This is the lower length of a robot's right mast column, which guides a lift and holds three storage levels. From the hall floor under the drive axle, x forward, it stands at z = 180 against a plate at y = -304, held by four M8 screws at x = -307 ± 23, z = 265 ± 60. At z = 2010 the upper length follows, located by an 8 mm dowel. Tapped plates 16 mm thick inside the box take the foot's screws and join the two lengths. At the joint this length has two M8 screws through the inner wall at z = 1950, and two through the outer wall at z = 1995 that also hold a cap over the joint, all at x = -307 ± 23. A countersunk M5 screw at x = -307 holds each plate on the outer wall, at z = 250 and 1995. A guard over the belt's lower pulley takes two M5 screws at x = -224 ± 15, z = 339. Lift rollers press with 1.3 kN on 3 mm steel tracks before and behind x = -141, held by M4 screws. A 20 mm belt runs up and down at x = -224 ± 35, y = -276.5, round a shaft at z = 255 whose bearing takes two M14 bolts 99 apart. Storage arms are bolted to the face y = -256 with two M8 screws, at x = -329 and -303, z = 529, 1079 and 1629. A stop button sits at (-245, 1237), and cables leave outward just under the joint. 200 per year.

Box, belt channel and track seats run the whole length, so one extrusion in 6061-T6 gives them all and only sawing, drilling and a milled notch remain.

The section is 220 x 48 mm. A closed box with 5 mm walls at the rear gives stiffness and takes the storage arms. A 5 mm web leaves an open channel for the belt. The 14 mm rail in front has a seat for each track, and a port in it is reamed for the dowel.

Arm screws go in from inside the box, through 15 mm access holes in the outer wall, so the face toward the totes stays clear of their heads.

Steel and aluminium grow differently: over 1,680 mm and 20 K by about 0.4 mm. Only the track hole next to the joint fits closely, at 4.2 mm; the others are 5.5 mm. A notch 60 mm wide and 26 mm deep in the web's upper end lets the cables out.

CAD program (FreeCAD, mm):

```python
"""Right lower column."""

import math

import FreeCAD as App
import Part
from FreeCAD import Vector

CLEARANCE = {3: 3.4, 4: 4.5, 5: 5.5, 6: 6.6, 8: 9, 10: 11, 12: 13.5, 14: 15.5, 16: 17.5}
CAP_HEAD = {3: 5.5, 4: 7, 5: 8.5, 6: 10, 8: 13, 10: 16, 12: 18}  # ISO 4762
SUNK_HEAD = 2.24  # ISO 10642: head diameter over thread diameter
EDGE_BREAK = 0.3  # on cut edges that a hand meets
PLATE_ROUND = 6
SEAT_Z = 170
SEAT_T = 10
COLUMN_X, COLUMN_Y, COLUMN_WALL, COLUMN_ROUND = (-352, -132), (256, 304), 5, 2
BOX_FRONT_X, RAIL_SEAT_X, RAIL_WALL = -262, (-148.5, -134.5), 4  # the rail's two faces that the tracks lie on
MAST_JOINT_Z = 2010
CORE_PITCH, CORE_ROWS, FOOT_CORE_Z = 46, (30, 120), 265
RAIL_PORT, RAIL_DOWEL, DOWEL_DEPTH = 7.6, (8, 40), 21  # an extruded port, reamed at the joint
TRACK_W = 30
WEB_PAD = (-167, 1.5)
TRACK_Z, TRACK_GAP = (280, 3500), 1  # they are parted at the columns' joint
TRACK_SCREW_Y, TRACK_PITCH, TRACK_HOLES = 280, 240, (4.2, 5.5)  # beside the rollers' way; the screw at the joint locates a track, and the rail grows past the others
LEVELS = (555, 1105, 1655, 2300, 2850)
MAST_SCREW_X, MAST_SCREW_DROP, ACCESS_HOLE = (-329, -303), 26, 15
SIDE_STOP_AT = (-245, 1237)
SIDE_STOP_PITCH = 49
CABLE_NOTCH = ((-250, -190), 26)
LIFT_X = -224
LIFT_SHAFT_Z = 255
SHAFT_HOLE = 40
PIN_PRESS = 0.03
GUARD_Z = (282, 324)
GUARD_TAB = 22
GUARD_PITCH = 30
UNIT_BOLT = 14
CABLE_HOLE = 14
UNIT_E = 99  # bolt spacing
WAYS = {"+X": Vector(1, 0, 0), "+Y": Vector(0, 1, 0), "-Y": Vector(0, -1, 0), "+Z": Vector(0, 0, 1)}


def middle(span):
    return (span[0] + span[1]) / 2


def length(span):
    return span[1] - span[0]


def grid(centre, dx, dy):
    return [(centre[0] + i * dx / 2, centre[1] + j * dy / 2) for i in (-1, 1) for j in (-1, 1)]


def spots(way, level, points):
    """Places on a face that looks along way and lies at level; points hold the other two coordinates."""
    k = "XYZ".index(way[1])
    return [(Vector(*p[:k], level, *p[k:]), WAYS[way]) for p in points]


def drill(piece, places, d, depth):
    return piece.cut([Part.makeCylinder(d / 2, depth, at, -way) for at, way in places])


def countersink(piece, places, m, depth):
    piece = drill(piece, places, CLEARANCE[m], depth)
    sink = (SUNK_HEAD * m - CLEARANCE[m]) / 2
    return piece.cut([Part.makeCone(SUNK_HEAD * m / 2, CLEARANCE[m] / 2, sink, at, -way) for at, way in places])


def break_rims(piece, places, d):
    return piece.cut([Part.makeCone(d / 2 + EDGE_BREAK, d / 2, EDGE_BREAK, at, -way) for at, way in places])


def rounded(corners):
    """A face through corners (x, y) or (x, y, radius)."""
    points = [Vector(c[0], c[1], 0) for c in corners]
    bends = []
    for i, corner in enumerate(corners):
        p = points[i]
        radius = corner[2] if len(corner) > 2 else 0
        if not radius:
            bends.append([p])
            continue
        u = (points[i - 1] - p).normalize()
        v = (points[(i + 1) % len(points)] - p).normalize()
        half = u.getAngle(v) / 2
        reach = radius / math.tan(half)
        crown = (u + v).normalize() * (radius / math.sin(half) - radius)
        bends.append([p + u * reach, p + crown, p + v * reach])
    edges = []
    for i, bend in enumerate(bends):
        if len(bend) == 3:
            edges.append(Part.Arc(*bend).toShape())
        edges.append(Part.LineSegment(bend[-1], bends[(i + 1) % len(bends)][0]).toShape())
    return Part.Face(Part.Wire(edges))


def panel(xs, ys, radius=0):
    """A rectangular face between these limits."""
    return rounded([(xs[0], ys[0], radius), (xs[1], ys[0], radius), (xs[1], ys[1], radius), (xs[0], ys[1], radius)])


def about(centre, size):
    return (centre - size / 2, centre + size / 2)


MAST_FOOT_Z = SEAT_Z + SEAT_T
CORE_X = (COLUMN_X[0] + BOX_FRONT_X) / 2
FOOT_SCREWS = grid((CORE_X, FOOT_CORE_Z), CORE_PITCH, CORE_ROWS[1])
CORE_SCREWS = grid((CORE_X, MAST_JOINT_Z), CORE_PITCH, CORE_ROWS[1])
CAP_SCREWS = grid((CORE_X, MAST_JOINT_Z), CORE_PITCH, CORE_ROWS[0])
LEDGE_SCREWS = [(x, z - MAST_SCREW_DROP) for z in LEVELS for x in MAST_SCREW_X]
SIDE_STOP_SCREWS = [(SIDE_STOP_AT[0], z) for z in about(SIDE_STOP_AT[1], SIDE_STOP_PITCH)]
WEB_Y, BOX_Y = COLUMN_Y[1] - COLUMN_WALL, COLUMN_Y[0] + COLUMN_WALL
HOLDING_SCREWS = [(CORE_X, z - CORE_ROWS[0] / 2) for z in (FOOT_CORE_Z, MAST_JOINT_Z)]
PORT_AT = (middle(RAIL_SEAT_X), BOX_Y + RAIL_PORT / 2)
PAD_FACE_Y = WEB_Y - WEB_PAD[1]
TRACK_SPAN = (TRACK_Z[0], MAST_JOINT_Z - TRACK_GAP / 2)
LIFT_AT = (LIFT_X, LIFT_SHAFT_Z)
UNIT_SCREWS = [(LIFT_X, z) for z in about(LIFT_SHAFT_Z, UNIT_E)]
GUARD_SCREWS = [(x, GUARD_Z[1] + GUARD_TAB - CAP_HEAD[4]) for x in about(LIFT_X, GUARD_PITCH)]


def track_screws(span, centre=0):
    """The screws of a length of track, evenly about its middle."""
    count = int(length(span) / TRACK_PITCH)
    return [(TRACK_SCREW_Y, centre + (k - count / 2) * TRACK_PITCH) for k in range(count + 1)]


def column_section():
    """The left column's extrusion: a box at the rear, a web, and the rail that carries the tracks. Its outline, its two hollows and the rail's port."""
    (rear, front), (inner, outer), (back, seat), r = COLUMN_X, COLUMN_Y, RAIL_SEAT_X, COLUMN_ROUND
    shoulder = inner + TRACK_W
    outline = [(rear, inner, r), (BOX_FRONT_X, inner, r), (BOX_FRONT_X, WEB_Y, r), (WEB_PAD[0] - WEB_PAD[1], WEB_Y), (WEB_PAD[0], PAD_FACE_Y), (back, PAD_FACE_Y), (back, inner, r / 2),
               (seat, inner, r / 2), (seat, shoulder), (front, shoulder, r / 2), (front, outer, r), (rear, outer, r)]
    box = panel((rear + COLUMN_WALL, BOX_FRONT_X - COLUMN_WALL), (BOX_Y, WEB_Y), r / 2)
    rail = panel((back + RAIL_WALL, seat - RAIL_WALL), (BOX_Y + RAIL_PORT + COLUMN_WALL, WEB_Y), r / 2)
    port = Part.Face(Part.Wire(Part.Circle(Vector(*PORT_AT, 0), Vector(0, 0, 1), RAIL_PORT / 2).toShape()))
    return rounded(outline), box, rail, port


def track_holes():
    """The place and size of each hole through a column's rail."""
    places = spots("+X", RAIL_SEAT_X[1], track_screws(TRACK_SPAN, middle(TRACK_SPAN)))
    return [(place, TRACK_HOLES[abs(place[0].z - MAST_JOINT_Z) > TRACK_PITCH]) for place in places]


def dowel_hole():
    """The place and size of the joint's dowel hole; the dowel is pressed into the lower column."""
    return spots("+Z", MAST_JOINT_Z, [PORT_AT])[0], RAIL_DOWEL[0] - PIN_PRESS


def make_left_lower_column():  # in two lengths, joined under the cap
    span = (MAST_FOOT_Z, MAST_JOINT_Z)

    def within(way, level, points):
        return spots(way, level, [p for p in points if span[0] < p[1] < span[1]])

    inner, outer = COLUMN_Y
    bars = []
    for face in column_section():
        face.translate(Vector(0, 0, span[0]))
        bars.append(face.extrude(Vector(0, 0, length(span))))
    piece = bars[0].cut(bars[1:])
    piece = drill(piece, within("+Y", outer, LEDGE_SCREWS), ACCESS_HOLE, COLUMN_WALL)
    piece = break_rims(piece, within("+Y", outer, LEDGE_SCREWS), ACCESS_HOLE)
    piece = drill(piece, within("-Y", inner, LEDGE_SCREWS + CORE_SCREWS) + within("+Y", outer, FOOT_SCREWS + CAP_SCREWS), CLEARANCE[8], COLUMN_WALL)
    mouth, d = dowel_hole()
    piece = drill(piece, [mouth], d, DOWEL_DEPTH)
    for place, d in track_holes():
        piece = drill(piece, [place], d, length(RAIL_SEAT_X))
    piece = drill(piece, within("+Y", outer, [LIFT_AT]), SHAFT_HOLE, COLUMN_WALL)
    piece = drill(piece, within("+Y", outer, UNIT_SCREWS), CLEARANCE[UNIT_BOLT], COLUMN_WALL)
    piece = drill(piece, within("+Y", outer, GUARD_SCREWS), CLEARANCE[5], COLUMN_WALL)
    return countersink(piece, within("+Y", outer, HOLDING_SCREWS), 5, COLUMN_WALL)


def cable_notch():
    span, depth = CABLE_NOTCH
    face = panel(span, about(MAST_JOINT_Z, 2 * depth), PLATE_ROUND)
    face.Placement = App.Placement(Vector(0, -WEB_Y, 0), App.Rotation(Vector(1, 0, 0), 90))
    return face.extrude(Vector(0, -COLUMN_WALL, 0))


piece = make_left_lower_column().mirror(Vector(0, 0, 0), Vector(0, 1, 0))
piece = drill(piece, spots("-Y", -COLUMN_Y[1], [SIDE_STOP_AT]), CABLE_HOLE + 4, COLUMN_WALL)
piece = drill(piece, spots("-Y", -COLUMN_Y[1], SIDE_STOP_SCREWS), CLEARANCE[4], COLUMN_WALL)
piece = piece.cut(cable_notch())

result = piece
Part.show(result)
```
